Small rollers must not escape from the ends of a gripper's jaws. Each jaw has two rows of them, 3 mm in diameter, centred 6.2 mm to either side of its middle plane. The heights here are from the rollers' centres. The cover for a jaw's end is held by two M2 countersunk screws, 3 mm to either side and 2.6 mm up. The jaw's end face is 12 mm wide and reaches 5.7 mm up. The cover travels with the jaw inside a fixed channel: walls at 6.8 mm, floor 3 mm down, and in each wall a 90° vee that reaches out to 8.3 mm. It must touch none of these. When the gripper shuts, the end faces of its two jaws come within 3 mm of each other, and both are covered. The rollers only creep against the cover. We need 40,000 a year.

At 40,000 a year a flat plate is pierced and blanked from strip. Stainless 304 needs no coating, and the rollers push too lightly to call for hardening.

Two plates have to fit in 3 mm, so each is 1.2 mm thick and 0.6 mm stays free between them. The screw heads must be flush for the same reason. Their 4.2 mm countersinks come within 0.6 mm of the plate's edge, too near to coin, so they are cut after blanking.

The plate is 11.8 mm wide, with a pointed ear on each side at roller height. The ears follow the 90° vee with 0.3 mm of clearance and, once rounded, reach 7.65 mm from the middle. That is well past the rollers' centres at 6.2 mm, so no roller can slip by. The lower edge is 2.4 mm down and clears the channel floor by 0.6 mm.

The model, in CadQuery:

```python
"""Stop plate."""

import cadquery as cq

PLATE_T, PLATE_W, PLATE_TOP, PLATE_CORNER = 1.2, 11.8, 5.3, 0.6
PLATE_EAR, PLATE_BOTTOM = 7.9, 2.4
PLATE_SCREW_Y = 3
PLATE_SCREW_H = 2.6
PLATE_SINK_D = 4.2
PLATE_HOLE = 2.6  # ISO 273 for M2
SIDES = (1, -1)

PLATE_HALF = [(PLATE_EAR - PLATE_BOTTOM, -PLATE_BOTTOM), (PLATE_EAR, 0), (PLATE_W / 2, PLATE_EAR - PLATE_W / 2), (PLATE_W / 2, PLATE_TOP)]
PLATE_OUTLINE = PLATE_HALF + [(-x, y) for x, y in reversed(PLATE_HALF)]
PLATE_SCREWS = [(j * PLATE_SCREW_Y, PLATE_SCREW_H) for j in SIDES]

plate = (
    cq.Workplane("XY")
    .polyline(PLATE_OUTLINE)
    .close()
    .extrude(PLATE_T)
    .edges("|Z")
    .fillet(PLATE_CORNER)
    .faces(">Z")
    .workplane(origin=(0, 0, PLATE_T))
    .pushPoints(PLATE_SCREWS)
    .cskHole(PLATE_HOLE, PLATE_SINK_D, 90)
)

result = plate
```
